A shielded socket must touch the metal shell of its plug on each side wall, and this spring makes that contact. It lies in a groove in the zinc wall that runs from x = 1.3 to 8.5 mm behind the socket's front. The groove is 4.0 wide at its floor, about 0.6 deep, and narrows to 3.1 at its mouth. The plug slides in along x with its flank 0.82 mm from the floor. A window through the floor, x 2.1 to 4.4 and 2.0 wide, is free for use. A cover later shuts the groove at x = 1.3, but until then the spring must stay in by itself. Two go in each socket, 2,000,000 a year, for dry indoor use.

I stamp this from phosphor bronze 0.12 mm thick and nickel plate it. The back, 6.4 x 3.5 mm, slides into the groove and is too wide to leave through the mouth. A lance 1.4 wide springs out into the window and holds the part until the cover is on.

The strip folds back at the front, with an inner radius of 0.25, about twice the thickness. It divides into two fingers 1.1 wide, so the shell is touched at two places. Their crests stand 1.02 mm from the outer face of the back, which has 0.05 of play to the floor. The plug presses them in by 0.20 to 0.25.

As a simple cantilever 3.2 long, a finger gives at most 0.4 N. Its free end then lands on the back, 0.29 mm away, and stiffens it; I expect about 0.75 N, to be tested. The free ends slope back toward the wall, so a plug being withdrawn can't hook them.

The model, in OpenSCAD:

```openscad
// Shield spring. Lies along x with its back on y = 0; the fingers stand toward -y.

$fn = 96;
eps = 0.01;

SHIELD_T = 0.12;
SHIELD_R = 0.25;
SHIELD_X = [2.0, 8.4];
SHIELD_LEG_W = 3.5;
FINGERS_W = 2.7;
FINGER_GAP = 0.5;
SHIELD_RUN = [6.65, 175, 3.2, 14, 3.1];  // straights, and the bends between them

// snaps into the window
LANCE_ROOT = 7.0;
LANCE_W = 1.4;
LANCE_RUN = [2.7, -12, 1.9];
LANCE_GAP = 0.2;

window = [LANCE_ROOT - LANCE_RUN[0] - LANCE_RUN[2] - LANCE_GAP, LANCE_ROOT];

// A flat piece of the back between two limits along x, thicker by over on each face.
module plate(x, width, over = 0) {
    translate([x[0], -SHIELD_T - over, -width / 2])
        cube([x[1] - x[0], SHIELD_T + 2 * over, width]);
}

// Points and headings along the middle of a strip, after its start; r is the middle radius.
function stations(p, way, run, r, n = 0) =
    n == len(run) ? [] :
    n % 2 == 0 ?
        let (q = p + run[n] * [cos(way), sin(way)])
        concat([[q, way]], stations(q, way, run, r, n + 1)) :
        let (
            turn = run[n],
            side = sign(turn),
            centre = p + side * r * [-sin(way), cos(way)],
            steps = ceil(abs(turn) * $fn / 360),
            arc = [
                for (i = [1:steps])
                    let (a = way + turn * i / steps)
                    [centre + side * r * [sin(a), -cos(a)], a]
            ]
        )
        concat(arc, stations(arc[steps - 1][0], way + turn, run, r, n + 1));

// The edge view of a bent strip, from its straights and the bends between them.
module strip(start, heading, run, t, r) {
    path = concat([[start, heading]], stations(start, heading, run, r + t / 2));
    left = [for (s = path) s[0] + t / 2 * [-sin(s[1]), cos(s[1])]];
    right = [
        for (i = [len(path) - 1:-1:0])
            path[i][0] - t / 2 * [-sin(path[i][1]), cos(path[i][1])]
    ];
    polygon(concat(left, right));
}

module bent(x, run, width) {
    linear_extrude(height = width, center = true)
        strip([x, -SHIELD_T / 2], 180, run, SHIELD_T, SHIELD_R);
}

module spring() {
    difference() {
        union() {
            for (side = [-1, 1])
                translate([0, 0, side * (FINGERS_W + FINGER_GAP) / 4])
                    bent(SHIELD_X[1], SHIELD_RUN, (FINGERS_W - FINGER_GAP) / 2);
            plate(SHIELD_X, SHIELD_LEG_W);
        }
        plate(window, LANCE_W + 2 * LANCE_GAP, eps);
    }
    // the root runs into the back by eps
    bent(LANCE_ROOT + eps, LANCE_RUN + [eps, 0, 0], LANCE_W);
}

spring();
```
